A flat three-core lead leaves a servo through its end wall, and the exit must resist hose-down and let the lead flex. Measure heights from the surface the servo stands on and depths inwards from the wall's outer face.

The lead's cores are 1.4 mm across at 1.45 mm pitch, side by side at height 6. The wall is 1.2 mm thick, with a notch open at the top. The notch is 5.8 mm wide at its sill, at height 4.6, and each side leans outwards by 3°. When the housing closes, a soft seal covers the notch at height 7.8 over the outer 0.85 mm of depth; behind that, a metal edge covers it at 7.2.

Outside, below the chassis plate, there is room 8 mm wide and 6 mm deep. Inside, the cores turn upwards, so keep within 2.5 mm of depth. 200,000 a year.

Water has two ways in: round the piece and along the cores. Soft rubber closes both by squeeze, and EPDM stands weather. It is press moulded round a flat pin that forms the way for the lead.

The neck follows the notch but is 0.15 mm larger on every face: 6.1 mm wide at its foot. Its top is stepped, at 7.95 for the first 0.85 mm and 7.35 behind, so that it presses on both the soft seal and the metal edge.

Flanges 7.3 mm wide hold it, 1.25 mm apart over the 1.2 mm wall. The outer is 1.2 mm thick; the inner is 0.8 and ends at 2.05 mm depth.

Each core runs in a 1.3 mm hole, 0.1 mm under its size. A 0.43 mm slit joins the holes for the webs of the flat lead.

A nose 4 mm long tapers from 6.6 x 3.3 to 6 x 2.7 mm, so the lead bends gradually. In all it stands out 5.2 mm.

The model, in CadQuery:

```python
"""Grommet. Its origin is on the floor, under the case's end face."""

import math
import cadquery as cq

CASE_L = 40
WALL = 1.2
BOTTOM_RIM_Z = 7.8
LIP_L = 38.2
LIP_PLAY = 0.05
LIP_LOW_Z = 7.2
EDGE = 0.1
BASE_R = 0.5
LEAD_Z = 6
CORE_PITCH = 1.45
NECK_SQUEEZE, CORE_WAY_D = 0.15, 1.3  # the notch squeezes the grommet, which seals and grips each core
NOSE_L, NOSE_TIP, NOSE_ROOT = 4, (6, 2.7), (6.6, 3.3)  # width, height
GROMMET_R = 0.25  # rounds the nose and the flange
FLANGE_T, FLANGE_W, FLANGE_H, NECK_W, NECK_LOW_Z, INNER_FLANGE_T = 1.2, 7.3, 3.9, 5.8, 4.6, 0.8


def neck_outline(top_z, over=0):
    """The grommet's neck, and the notch that takes it: its sides lean by three degrees."""
    low, high = NECK_W / 2 + over, NECK_W / 2 + over + (top_z - NECK_LOW_Z) * math.tan(math.radians(3))
    return (
        cq.Workplane("YZ")
        .polyline([(-low, NECK_LOW_Z - over), (low, NECK_LOW_Z - over), (high, top_z + over), (-high, top_z + over)])
        .close()
    )


def lead_way():
    return (
        cq.Sketch()
        .rect(2 * CORE_PITCH, CORE_WAY_D / 3)
        .rarray(CORE_PITCH, 1, 3, 1)
        .circle(CORE_WAY_D / 2)
        .reset()
        .clean()
    )


rim, inside = (CASE_L - LIP_L) / 2 - LIP_PLAY, WALL + EDGE / 2

nose_tip = cq.Sketch().rect(*NOSE_TIP).vertices().fillet(BASE_R).reset()
nose_root = cq.Sketch().rect(*NOSE_ROOT).vertices().fillet(BASE_R).reset()
nose = (
    cq.Workplane("YZ", origin=(-FLANGE_T - NOSE_L, 0, LEAD_Z))
    .placeSketch(nose_tip, nose_root.moved(cq.Location(cq.Vector(0, 0, NOSE_L))))
    .loft(ruled=True)
    .faces("<X").edges().fillet(GROMMET_R)
)

flange = (
    cq.Workplane("YZ", origin=(-FLANGE_T, 0, LEAD_Z))
    .rect(FLANGE_W, FLANGE_H)
    .extrude(FLANGE_T)
    .edges("|X").fillet(BASE_R)
    .faces("<X").edges().fillet(GROMMET_R)
)

inner_flange_h = LIP_LOW_Z - LEAD_Z + FLANGE_H / 2
inner_flange = (
    cq.Workplane("YZ", origin=(inside, 0, LIP_LOW_Z - inner_flange_h / 2))
    .rect(FLANGE_W, inner_flange_h)
    .extrude(INNER_FLANGE_T)
)

result = (
    flange.union(nose)
    .union(neck_outline(BOTTOM_RIM_Z, NECK_SQUEEZE).extrude(rim))
    .union(neck_outline(LIP_LOW_Z, NECK_SQUEEZE).extrude(inside))
    .union(inner_flange)
    .cut(cq.Workplane("YZ", origin=(0, 0, LEAD_Z)).placeSketch(lead_way()).extrude(2 * NOSE_L, both=True))
)
```
